In a lock's plug, the key's tip moves this part, which carries a slider toward the cam. Distances run from the face that the key touches, toward the cam.

- It rests on the floor of a Ø6.4 mm pocket, over a keyway 2.81 mm wide, and must not fall into it. Stroke: 2 mm.
- Slider: Ø2.65 bore; its hub lies at 4.65 to 6.45.
- A spring, Ø3.5 inside, stands between this part and the hub and needs 3.5 to 4.2 mm.
- A DIN 6799 E-clip, size 1.9 and 0.5 thick, keeps the slider on, at 6.45 to 6.95.
- A return spring, Ø3 inside, presses on the E-clip's far face and needs guiding. The space inside it is free for at least 5 mm.
- Load: under 5 N, 40,000 times.
- 100,000 a year.

With under 5 N to carry, strength decides nothing here; guiding the springs and slider does. I turn the part from brass rod in one go, stem first, and part it off behind the button.

The button is 6.2 mm across, so it slides in the pocket and cannot enter the keyway. At 0.8 mm thick it leaves 3.85 mm for the slider's spring.

The 2.5 mm stem has 0.15 mm of play in the slider. Its groove is 1.9 mm across and 0.55 mm wide for the E-clip. Beyond the clip the stem runs on for 2.5 mm, to an overall length of 9.45 mm, and stands inside the return spring to keep it central. A 0.8 mm chamfer at the tip helps the springs and the slider on.

CAD program (FreeCAD, mm):

```python
"""Pusher. A button for the key's tip, and a stem through the slider."""

import FreeCAD as App
import Part
from FreeCAD import Vector

HUB_D = 6.2
SLIDER_X, POCKET_X = 2.55, 9
STEM_D = 2.5
STEM_NOSE = 2.5
STEM_POINT = 0.8
BUTTON_T = 0.8
E_GROOVE = 1.9
E_GROOVE_W = 0.55
E_T = 0.5
E_X = SLIDER_X - E_T
PUSHER_L = POCKET_X - E_X + STEM_NOSE

button = Part.makeCylinder(HUB_D / 2, BUTTON_T)
stem = Part.makeCylinder(
    STEM_D / 2, PUSHER_L - BUTTON_T - STEM_POINT, Vector(0, 0, BUTTON_T)
)
point = Part.makeCone(
    STEM_D / 2,
    STEM_D / 2 - STEM_POINT,
    STEM_POINT,
    Vector(0, 0, PUSHER_L - STEM_POINT),
)
pusher = button.multiFuse([stem, point]).removeSplitter()

groove_base = Vector(0, 0, POCKET_X - E_X - E_GROOVE_W)
groove = Part.makeCylinder(STEM_D, E_GROOVE_W, groove_base).cut(
    Part.makeCylinder(E_GROOVE / 2, E_GROOVE_W, groove_base)
)

result = pusher.cut(groove)
Part.show(result)
```
